- Needed: 10,000 a year of the front closure for a small geared robot joint, used in floor dust.
- Positions are from the output axis at the joint's front face: y toward the motor, z inward, in mm.
- It holds the front output bearing, 6 × 10 × 3, at z 0.6–3.6, against 140 N sideways and outward pull on the shaft. The shaft is 6 across.
- It steadies the front ends of two gear pins: 2.5 across at y 12 from z 1, and 2 across at y 22.2 from z 1.2. Gears start at z 3.9 on the first pin and 3.7 on the second; a 19.1 wheel on the output axis starts at z 6.5.
- The case behind meets it at z 7.5, 23.8 × 45.4, centred on y 10.2. Steps inside its rim take lips on the closure: 1.15 deep, 1.1 in from the outside, 32.4 long at the middle of each side and 10 at the middle of each end. Four 2 mm screws arrive at x ±8.8, y -9.8 and 30.2, with tips at z 2.7. Locating seats, 3.66 wide and 1.7 deep: (8.8, -9.8) round, (-8.8, 30.2) slotted.
- Brackets bolt at z 3 with M2 screws and nuts: x ±15 at y -5, 12.2, 29.4; x ±8.6 at y 35.6.
- A turning disc passes at z -0.6.

The cover locates a bearing and two pins as well as closing the case, so I mould it in PA6-GF30, which is stiff enough for the seats and takes thread-forming screws.

The bearing seat is 9.95 mm for a 0.05 press. A lip takes the outward pull on the outer ring alone. In front, a collar 0.3 high closes round the shaft to about 0.15 a side against dust, and stays 0.3 clear of the turning disc. The pin sockets are 0.1 loose, so the cover drops on by hand. Ribs 1 mm thick tie the sockets and the seat to the walls.

Two hollow spigots, 3.6 across, surround diagonal screws and set the cover's place. The screws form their threads in 1.6 mm pilots.

The bracket flange is 1.9 thick. Behind each hole, ribs 2.4 high form a nut pocket that opens outward. Two nibs 3.75 apart pinch the 4 mm nut, so it stays in without its screw.

The part in build123d (millimetres):

```python
"""Front cover."""

import math
from typing import NamedTuple
from build123d import *

AXIS_HEIGHT = 37.7
FRONT_SEAM = 7.5
BODY_W, BODY_L, BODY_R = 23.8, 45.4, 1.3  # at the front seam
BODY_Y = 10.2  # from the output axis to the middle of the body
DRAFT, CORE_DRAFT = 1, 0.5
WALL = 1.7
COVER_WALL = 2
FRONT_WALL = 1.5
LIP_W = 0.8
LIP_H = 1
LIP_SET_BACK = 4
ROOT_R = 0.4
PANEL_EDGE = 0.7
GROOVES, GROOVE_PITCH, GROOVE_W, GROOVE_DEPTH = 3, 1, 0.6, 0.2
LABEL_W, LABEL_L, LABEL_DEPTH, LABEL_Y = 15.6, 7.5, 0.2, 22.6
FLANGE_W, FLANGE_T, FLANGE_SET_BACK = 35.5, 1.9, 3
FLANGE_END_W, FLANGE_R, FLANGE_EDGE = 27.4, 1, 0.35
LOBE_FLAT, LOBE_SLOPE, NOTCH_DEPTH = 7.4, 4.6, 3.2
MOUNT_HOLE, MOUNT_SPAN, MOUNT_PITCH = 2.4, 30, 17.2
MOUNT_Y, END_HOLE_Y = 12.2, 35.6  # the middle side hole, and the two end holes
NUT_POCKET, NUT_RIB = 4.15, 2  # the pocket takes an ISO 4032 M2 nut, 4 across flats
NUT_GRIP, NIB_R, NIB_X = 3.75, 0.4, 0.5  # two nibs in each pocket pinch the nut's flats, so that it stays without its screw
FRONT_RIB_H = 2.4
CASE_SCREW_X = 8.8
CASE_SCREW_L = 40
BOSS_R = 2.05
SCREW_PILOT = 1.6
SPIGOT_D = 3.6
SPIGOT_BORE = 2.1
SPIGOT_H = 1.5


class Gear(NamedTuple):
    """An involute spur gear."""

    module: float
    teeth: int
    shift: float = 0
    pressure_angle: float = 20
    thinning: float = 0.05  # of the module
    clearance: float = 0.4  # of the module, from its root to its mate's tip

    @property
    def pitch_d(self):
        return self.module * self.teeth

    @property
    def tip_d(self):
        return self.pitch_d + 2 * self.module * (1 + self.shift)

    @property
    def root_d(self):
        return self.tip_d - 2 * self.module * (2 + self.clearance)

    @property
    def backlash(self):
        return round(self.thinning * self.module, 3)


PINION_2, WHEEL_3 = Gear(0.4, 11, 0.4), Gear(0.4, 40, -0.4, thinning=0.15)
PINION_3, OUTPUT_WHEEL = Gear(0.5, 11, 0.4), Gear(0.5, 37, -0.4, thinning=0.11, clearance=0.25)
LONG_PIN_Y = (PINION_3.pitch_d + OUTPUT_WHEEL.pitch_d) / 2
SHORT_PIN_Y = LONG_PIN_Y + (PINION_2.pitch_d + WHEEL_3.pitch_d) / 2
LONG_PIN_D = 2.5
LONG_PIN = 15
SHORT_PIN_D = 2
SHORT_PIN_Z = 1.2
PIN_SOCKET_PLAY = 0.1
END_FLOAT = 0.1
GEAR_GAP = 0.3
WHEEL_1_W = 1
WHEEL_3_W = 2.3
PINION_1_W = 2.3
PINION_3_W = 4.1
BEARING_D = 10
BEARING_W = 3
OUTER_RING_BORE = 8.6
BEARING_LIP = 0.6
SEAT_WALL = 1.2
COLLAR_H, LIP_RELIEF, SHAFT_HOLE = 0.3, 0.1, 6.3  # a low collar under the turning disc closes the cover round the shaft
COVER_SEAT_D = BEARING_D - 0.05
DECK_T = 2
PAD_H = 0.2
RIB_T = 1
FRONT_PARTING = FLANGE_SET_BACK + FLANGE_T
THRUST_Z = BEARING_LIP + BEARING_W  # the bearing seat and the short pin's boss end here
WHEEL_3_Z = THRUST_Z + PAD_H + END_FLOAT
PINION_1_Z = WHEEL_3_Z + WHEEL_3_W + PINION_3_W + END_FLOAT
WHEEL_1_Z = PINION_1_Z + PINION_1_W
DECK_Z = WHEEL_1_Z + WHEEL_1_W + END_FLOAT + PAD_H
DECK_BACK = DECK_Z + DECK_T
LONG_PIN_Z = DECK_BACK - LONG_PIN  # the long pin's front end, counted from its far end in the case behind


def slope(angle):
    return math.tan(math.radians(angle))


CASE_SCREWS = [(x * CASE_SCREW_X, BODY_Y + y * CASE_SCREW_L / 2) for y in (-1, 1) for x in (-1, 1)]
SIDE_HOLES = [(MOUNT_SPAN / 2, MOUNT_Y + k * MOUNT_PITCH) for k in (-1, 0, 1)]
MOUNTS = [  # each mounting hole, turned the way its nut pocket opens
    *(Location((x, y)) for x, y in SIDE_HOLES),
    *(Location((-x, y), 180) for x, y in SIDE_HOLES),
    *(Location((side * MOUNT_PITCH / 2, END_HOLE_Y), 90) for side in (-1, 1)),
]
PINS = [(0, LONG_PIN_Y), (0, SHORT_PIN_Y)]
SPIGOTS = CASE_SCREWS[1:3]


def prism(sketch, start, end, draft=0, mode=Mode.ADD):
    """Extrudes a sketch from one depth to another, narrowing by the draft."""
    root = Plane(origin=(0, 0, start), z_dir=(0, 0, end - start))
    for face in sketch.faces():
        solid = Solid.extrude(Pos(0, 0, start) * face, (0, 0, end - start))
        sides = [f for f in solid.faces() if f.bounding_box().size.Z > 1e-3]
        add(solid.draft(sides, root, draft) if draft else solid, mode=mode)


def pocket(sketch, start, end, draft):
    """Cuts a moulded room, with its floor rounded into its walls."""
    with BuildPart(mode=Mode.PRIVATE) as room:
        prism(sketch, start, end, draft)
        fillet(edges_at(room, end), ROOT_R)
    add(room.part, mode=Mode.SUBTRACT)


def circles(d, places=((0, 0),)):
    with BuildSketch() as sketch:
        with Locations(*places):
            Circle(d / 2)
    return sketch.sketch


def rectangles(w, length, places, r=0):
    with BuildSketch() as sketch:
        with Locations(*places):
            RectangleRounded(w, length, r) if r else Rectangle(w, length)
    return sketch.sketch


def turned(points):
    """A solid of revolution about Z through (diameter, z) points."""
    with BuildPart() as part:
        with BuildSketch(Plane.XZ):
            Polygon(*[(d / 2, z) for d, z in points], align=None)
        revolve(axis=Axis.Z)
    return part.part


def lead_in(d, z, way, places=((0, 0),), size=0.3):
    """The chamfers at the mouths of holes that run from depth z in the direction way."""
    cone = turned([(0, z), (d + 2 * size, z), (d, z + way * size), (0, z + way * size)])
    return [Pos(place) * cone for place in places]


def edges_at(part, z):
    return part.edges().filter_by(lambda e: abs(e.bounding_box().min.Z - z) + abs(e.bounding_box().max.Z - z) < 1e-3)


def body_outline(w, length):
    return rectangles(w, length, [(0, BODY_Y)], BODY_R + (w - BODY_W) / 2)


def cut_corners(w, length, r, corner=0.3):
    """A rectangle on the body's middle, less a block of radius r round each case screw."""
    with BuildSketch() as sketch:
        with Locations((0, BODY_Y)):
            Rectangle(w, length)
        for x, y in CASE_SCREWS:
            with Locations((x + math.copysign(5, x), y + math.copysign(5, y - BODY_Y))):
                RectangleRounded(10 + 2 * r, 10 + 2 * r, r, mode=Mode.SUBTRACT)
        fillet([v for v in sketch.vertices() if min(abs(abs(v.X) - w / 2), abs(abs(v.Y - BODY_Y) - length / 2)) < 1e-4], corner)
    return sketch.sketch


def chamber(w, length, wall=WALL, boss_r=BOSS_R, corner=2 * ROOT_R):
    """The room inside a body of this size."""
    return cut_corners(w - 2 * wall, length - 2 * wall, boss_r, corner)


def lips(w, length, play=0):
    """Four straight lips along the inside of a cover's walls; with play, the steps that take them."""
    across, along = w / 2 - COVER_WALL, length / 2 - COVER_WALL
    side = CASE_SCREW_L - 2 * LIP_SET_BACK + 4 * play
    end = 2 * CASE_SCREW_X - 2 * LIP_SET_BACK + 4 * play
    with BuildSketch() as sketch:
        with Locations((0, BODY_Y)):
            with GridLocations(2 * across + LIP_W, 0, 2, 1):
                Rectangle(LIP_W + 2 * play, side)
            with GridLocations(0, 2 * along + LIP_W, 1, 2):
                Rectangle(end, LIP_W + 2 * play)
    return sketch.sketch


def flange_outline(length):
    """Three lobes a side, flush with the top of a body of this length."""
    top, edge = BODY_Y - length / 2, FLANGE_W / 2
    half = [(FLANGE_END_W / 2, top), (edge, top + LOBE_SLOPE)]
    for _, y in SIDE_HOLES[:2]:
        half += [(edge, y + LOBE_FLAT / 2), (edge - NOTCH_DEPTH, y + MOUNT_PITCH / 2), (edge, y + MOUNT_PITCH - LOBE_FLAT / 2)]
    half += [(edge, AXIS_HEIGHT - LOBE_SLOPE), (FLANGE_END_W / 2, AXIS_HEIGHT)]
    with BuildSketch() as sketch:
        Polygon(*half, *[(-x, y) for x, y in reversed(half)], align=None)
        fillet(sketch.vertices(), FLANGE_R)
    return sketch.sketch


def nut_pockets(nibbed):
    """Each opens outward; those named have an upright nib on both walls."""
    corner, half = NUT_POCKET / math.sqrt(3), NUT_POCKET / 2
    with BuildSketch() as sketch:
        with Locations(*MOUNTS):
            Polygon((-corner, 0), (-corner / 2, -half), (5, -half), (5, half), (-corner / 2, half), align=None)
        with Locations(*nibbed), Locations((NIB_X, 0)), GridLocations(0, NUT_GRIP + 2 * NIB_R, 1, 2):
            Circle(NIB_R, mode=Mode.SUBTRACT)
    return sketch.sketch


def nut_ribs(length, nibbed):
    """Two ribs behind each mounting hole, with a nut pocket between them."""
    with BuildSketch() as sketch:
        with Locations(*MOUNTS):
            Rectangle(7.4, NUT_POCKET + 2 * NUT_RIB)
        add(nut_pockets(nibbed), mode=Mode.SUBTRACT)
        add(flange_outline(length), mode=Mode.INTERSECT)
    return sketch.sketch


def grooves(start, end, out):
    """The three fine grooves between two points of a face whose outward normal is out."""
    run, out = Vector(end) - Vector(start), Vector(out)
    across = Plane(origin=start, x_dir=out.cross(run).normalized(), z_dir=run.normalized())
    up = math.copysign(GROOVE_DEPTH, across.y_dir.dot(out))
    with BuildPart() as part:
        with BuildSketch(across):
            with GridLocations(GROOVE_PITCH, 0, GROOVES, 1):
                Polygon((0, -up), (0.75 * GROOVE_W, up / 2), (-0.75 * GROOVE_W, up / 2), align=None)
        extrude(amount=run.length, dir=run.normalized())
    return part.part


top = BODY_Y - BODY_L / 2
with BuildPart() as cover:
    prism(body_outline(BODY_W, BODY_L), FRONT_PARTING, 0, DRAFT)
    fillet(edges_at(cover, 0), PANEL_EDGE)
    with BuildPart():
        prism(flange_outline(BODY_L), FRONT_PARTING, FLANGE_SET_BACK, DRAFT)
        fillet(edges(Select.LAST).group_by(Axis.Z)[0], FLANGE_EDGE)
    prism(body_outline(BODY_W, BODY_L), FRONT_PARTING, FRONT_SEAM)
    prism(nut_ribs(BODY_L, MOUNTS), FRONT_PARTING, FRONT_PARTING + FRONT_RIB_H)
    prism(circles(MOUNT_HOLE, MOUNTS), FLANGE_SET_BACK, FRONT_PARTING, mode=Mode.SUBTRACT)
    add(grooves((0, top, FRONT_PARTING), (0, top + FRONT_PARTING * slope(DRAFT), 0), (0, -1, 0)), mode=Mode.SUBTRACT)
    add(grooves((0, top, 0), (0, top + BODY_L, 0), (0, 0, -1)), mode=Mode.SUBTRACT)
    prism(rectangles(LABEL_W, LABEL_L, [(0, LABEL_Y)], 0.3), 0, LABEL_DEPTH + 0.05, mode=Mode.SUBTRACT)
    # gear room with the bearing seat, the sockets of both pins and the spigots
    prism(circles(BEARING_D + 2 * SEAT_WALL), LABEL_DEPTH + 0.05, -COLLAR_H, DRAFT)
    pocket(chamber(BODY_W, BODY_L, COVER_WALL, corner=1.5 * ROOT_R), FRONT_SEAM, FRONT_WALL, CORE_DRAFT)
    prism(lips(BODY_W, BODY_L), FRONT_SEAM, FRONT_SEAM + LIP_H)
    prism(circles(BEARING_D + 2 * SEAT_WALL), FRONT_WALL, THRUST_Z, DRAFT)
    prism(rectangles(RIB_T, BODY_L - 2 * WALL + 1, [(0, BODY_Y)]), FRONT_WALL, THRUST_Z - GEAR_GAP)
    prism(rectangles(BODY_W - 2 * WALL + 1, RIB_T, PINS), FRONT_WALL, THRUST_Z - GEAR_GAP)
    for pin, d, start, end in zip(PINS, (LONG_PIN_D, SHORT_PIN_D), (LONG_PIN_Z, SHORT_PIN_Z), (THRUST_Z + PAD_H, THRUST_Z)):
        prism(circles(d + 2 * SEAT_WALL, [pin]), FRONT_WALL, end, DRAFT)
        prism(circles(d + PIN_SOCKET_PLAY, [pin]), start - END_FLOAT, end, mode=Mode.SUBTRACT)
        add(lead_in(d + PIN_SOCKET_PLAY, end, -1, [pin]), mode=Mode.SUBTRACT)
    prism(circles(COVER_SEAT_D), BEARING_LIP, THRUST_Z, mode=Mode.SUBTRACT)
    prism(circles(OUTER_RING_BORE), BEARING_LIP - LIP_RELIEF, BEARING_LIP, mode=Mode.SUBTRACT)
    prism(circles(SHAFT_HOLE), -COLLAR_H, BEARING_LIP, mode=Mode.SUBTRACT)
    end = FRONT_SEAM + SPIGOT_H
    with Locations(*SPIGOTS):
        add(turned([(SPIGOT_BORE, FRONT_SEAM), (SPIGOT_D, FRONT_SEAM), (SPIGOT_D, end - 0.3), (SPIGOT_D - 0.6, end), (SPIGOT_BORE, end)]))
    prism(circles(SCREW_PILOT, CASE_SCREWS), FRONT_WALL, FRONT_SEAM, mode=Mode.SUBTRACT)
    add(lead_in(COVER_SEAT_D, THRUST_Z, -1), mode=Mode.SUBTRACT)
    add(lead_in(SCREW_PILOT, FRONT_SEAM, -1, CASE_SCREWS, (SPIGOT_BORE - SCREW_PILOT) / 2), mode=Mode.SUBTRACT)

result = cover.part
```
